- Joins the vacuum lines of a still: cold trap, buffer tank, pump, nitrogen supply, relief valve and pressure sensor.
- Stands on a shelf with two M5 threads at x ±30, y −16 from its centre. Room: 150 × 60 × 60 mm.
- Trap and buffer hoses come from opposite ends, +x and −x. Pump, nitrogen and relief lines leave toward +y.
- Trap, buffer and pump take G1/4 fittings and need a bore of 8 mm; the others take G1/8. Fitting threads are 7 mm long, and all seal on flat copper rings.
- Three cartridge valves (vent, bleed, pump) screw in from above: M14 × 1.5, 8 mm of thread, body 22 mm across. A 9.4 mm poppet closes on a flat seat 23.5 mm below the shoulder, which stands on a 1.5 mm ring.
- Vent and bleed each take an M4 × 4 jet, with as little gas as possible between jet and seat.
- From full vacuum to 0.07 bar above the room.
- 60 a year.

One block replaces a string of tees and their joints. I mill it from 6061 aluminium, 128 × 46 × 46 mm, because it cuts fast and gives flat faces for the copper rings. Every passage is a straight drilling.

An 11.8 mm gallery runs from end to end, 11 mm above the base, and joins trap and buffer tank. The sensor's port meets it from above and the relief port from the rear.

The valves stand in a row, 30 mm apart, which leaves 8 mm between their bodies. Their seats are 22 mm below the top, which with the 1.5 mm ring makes the 23.5 mm they need. Under the pump valve an 8 mm hole drops to the gallery, and the poppet still covers 0.7 mm all round. Under vent and bleed the jets screw in right below the seats.

Nitrogen enters the room above the vent's seat. A drilling from the left end carries it on to the bleed valve, and its mouth is plugged.

CAD program (build123d, mm):

```python
"""Manifold. One gallery from trap to buffer tank, under the pressure sensor and the seats of the vent, bleed and pump valves."""

from build123d import *

X, Y, Z = Vector(1, 0, 0), Vector(0, 1, 0), Vector(0, 0, 1)
CLEAR = {3: 3.4, 4: 4.5, 5: 5.5, 6: 6.6, 10: 11}
G18, G18_PITCH = 9.728, 0.907  # G1/8 pipe thread, ISO 228
G14, G14_PITCH = 13.157, 1.337  # G1/4
VACUUM_BORE = 8
MANIFOLD = (128, 46, 46)
GALLERY_Y = 3
GALLERY_Z = 11
VALVE_SEAT = 24
OUTLET_Z = 30.5
VALVE_X, GAUGE_X, VALVE_THREAD, MANIFOLD_SCREWS = (-45, -15, 15), 46, (14, 1.5), [(-30, -16), (30, -16)]  # vent, bleed and pump valve
JET_D = 4


def at(point, way=Z, x=None):
    return Location(Plane(point, x_dir=x, z_dir=way))


LOW = (Align.CENTER, Align.CENTER, Align.MIN)
CUT = Mode.SUBTRACT


def drill(points, way, d, depth):
    with Locations(*[at(p, way) for p in points]):
        Cylinder(d / 2, depth, align=LOW, mode=CUT)


PORT_DEPTH, VALVE_DEPTH = 9, 8
VENT_X, BLEED_X, SUCK_X = VALVE_X
SIDE_PORTS = {  # mouth, way in, thread, pitch and depth of the drilling; "link" joins the vent valve's room to the bleed valve's, and is plugged
    "buffer": ((-MANIFOLD[0] / 2, GALLERY_Y, GALLERY_Z), X, G14, G14_PITCH, MANIFOLD[0] / 2 + 4),
    "trap": ((MANIFOLD[0] / 2, GALLERY_Y, GALLERY_Z), -X, G14, G14_PITCH, MANIFOLD[0] / 2 + 4),
    "pump": ((SUCK_X, MANIFOLD[1] / 2, OUTLET_Z), -Y, G14, G14_PITCH, MANIFOLD[1] / 2 - GALLERY_Y),
    "gas": ((VENT_X, MANIFOLD[1] / 2, OUTLET_Z), -Y, G18, G18_PITCH, MANIFOLD[1] / 2 - GALLERY_Y),
    "relief": ((GAUGE_X, MANIFOLD[1] / 2, GALLERY_Z), -Y, G18, G18_PITCH, MANIFOLD[1] / 2 - GALLERY_Y),
    "link": ((-MANIFOLD[0] / 2, GALLERY_Y, OUTLET_Z), X, G18, G18_PITCH, MANIFOLD[0] / 2 + BLEED_X),
}

height = MANIFOLD[2]
with BuildPart() as manifold:
    Box(*MANIFOLD, align=LOW)
    drill([(x, GALLERY_Y, height) for x in VALVE_X], -Z, VALVE_THREAD[0], VALVE_DEPTH)
    drill([(x, GALLERY_Y, height) for x in VALVE_X], -Z, VALVE_THREAD[0] - VALVE_THREAD[1], height - VALVE_SEAT)
    for x, d in zip(VALVE_X, (JET_D, JET_D, VACUUM_BORE)):
        drill([(x, GALLERY_Y, height)], -Z, d, height - GALLERY_Z)
    for mouth, way, d, pitch, depth in [*SIDE_PORTS.values(), ((GAUGE_X, GALLERY_Y, height), -Z, G18, G18_PITCH, height - GALLERY_Z)]:
        drill([mouth], way, d, PORT_DEPTH)
        drill([mouth], way, round(d - pitch, 1), depth)
    drill([(*p, 0) for p in MANIFOLD_SCREWS], Z, CLEAR[5], height)

result = manifold.part
```
